Where a servo's lead leaves its metal case, something must protect it from the edge and hold it against tugs. We need 3,000 a year. x is measured from the body's centre toward the lead, z up from the underside, in mm.

- The end wall's outer face is at x = 11.5. Inside, the wall is round: radius 5.3 about x = 5.7.
- A notch in it, 5 wide, runs from its lower edge at z = 2.9 up to 8.9. A cover closes it from below, with a lip inside the wall up to z = 3.6.
- The lead is three 1.2 mm wires side by side, centred at z = 7.2.
- Loose wires inside reach x = 9.0.
- It goes in from below, with the lead already threaded, and must stay without glue.

Rubber can grip the wires and the wall at once, so this is one moulding in NBR.

A web fills the notch, and wider parts trap the wall on both sides. Inside, a 6.4 mm flange overlaps the notch by 0.7 a side and follows the round wall. It starts at z = 3.6, above the cover's lip, and stops at x = 9.3, clear of the loose wires. Outside, the boot begins 6.6 mm wide. The grommet slides up into the open notch, and the cover then shuts it in.

The slot for the lead is 3.4 x 1.0 for wires that measure 3.6 x 1.2 together, so it squeezes them. The boot runs 2.8 mm out and thins to 5.6 x 2.8, which lets it bend with the lead and keeps the bend away from the metal edge.

CAD program (FreeCAD, mm):

```python
"""Grommet."""

import math

import FreeCAD as App
import Part
from FreeCAD import Vector

CASE_L = 23
LOWER_SEAM = 2.9
LIP_H = 0.7
BAY_R = 5.3
BAY_X = 5.7
NOTCH_W, NOTCH_Z = 5, 8.9  # for the grommet
LEAD_Z, WIRE_D = 7.2, 1.2
BOOT_L = 2.8
BOOT_ROOT, BOOT_TIP = (6.6, 4.8, 1.5), (5.6, 2.8, 1.1)  # width, height, corner radius
FLANGE_X, FLANGE_W, FLANGE_TOP = 9.3, 6.4, 9.6  # inside the wall
LEAD_GRIP = 0.2  # the grommet's slot is this much smaller than the lead


def boot_section(x, width, height, radius):
    """A rounded rectangle across the lead."""
    a, b = width / 2 - radius, height / 2 - radius
    corners = []
    for i, (y, z) in enumerate(((a, b), (-a, b), (-a, -b), (a, -b))):
        angles = [math.radians(90 * i + turn) for turn in (0, 45, 90)]
        corners.append([
            Vector(x, y + radius * math.cos(t), LEAD_Z + z + radius * math.sin(t))
            for t in angles
        ])
    edges = []
    for i, corner in enumerate(corners):
        edges.append(Part.Arc(*corner).toShape())
        edges.append(Part.LineSegment(corner[2], corners[(i + 1) % 4][0]).toShape())
    return Part.Wire(edges)


def lead_slot():
    r = (WIRE_D - LEAD_GRIP) / 2
    y = (3 * WIRE_D - LEAD_GRIP) / 2 - r
    low, high = LEAD_Z - r, LEAD_Z + r
    wire = Part.Wire([
        Part.LineSegment(Vector(0, -y, low), Vector(0, y, low)).toShape(),
        Part.Arc(Vector(0, y, low), Vector(0, y + r, LEAD_Z), Vector(0, y, high)).toShape(),
        Part.LineSegment(Vector(0, y, high), Vector(0, -y, high)).toShape(),
        Part.Arc(Vector(0, -y, high), Vector(0, -y - r, LEAD_Z), Vector(0, -y, low)).toShape(),
    ])
    return Part.Face(wire).extrude(Vector(CASE_L, 0, 0))


# the sensor's bay, with its seam on the side away from the grommet
bay = Part.makeCylinder(BAY_R, 2 * FLANGE_TOP, Vector(BAY_X, 0, 0))
bay.rotate(Vector(BAY_X, 0, 0), Vector(0, 0, 1), 180)

boot = Part.makeLoft(
    [
        boot_section(CASE_L / 2, *BOOT_ROOT),
        boot_section(CASE_L / 2 + BOOT_L, *BOOT_TIP),
    ],
    True,  # solid
    True,  # ruled
)

# the web fills the notch
web = Part.makeBox(
    CASE_L / 2 - FLANGE_X, NOTCH_W, NOTCH_Z - LOWER_SEAM,
    Vector(FLANGE_X, -NOTCH_W / 2, LOWER_SEAM),
).cut(bay)

# the flange bears on the inside of the wall
flange = Part.makeBox(
    FLANGE_W, FLANGE_W, FLANGE_TOP - LOWER_SEAM - LIP_H,
    Vector(FLANGE_X, -FLANGE_W / 2, LOWER_SEAM + LIP_H),
).common(bay)

grommet = web.fuse(flange).removeSplitter().fuse(boot).removeSplitter()
grommet = grommet.cut(lead_slot()).removeSplitter()

result = grommet
Part.show(result)
```
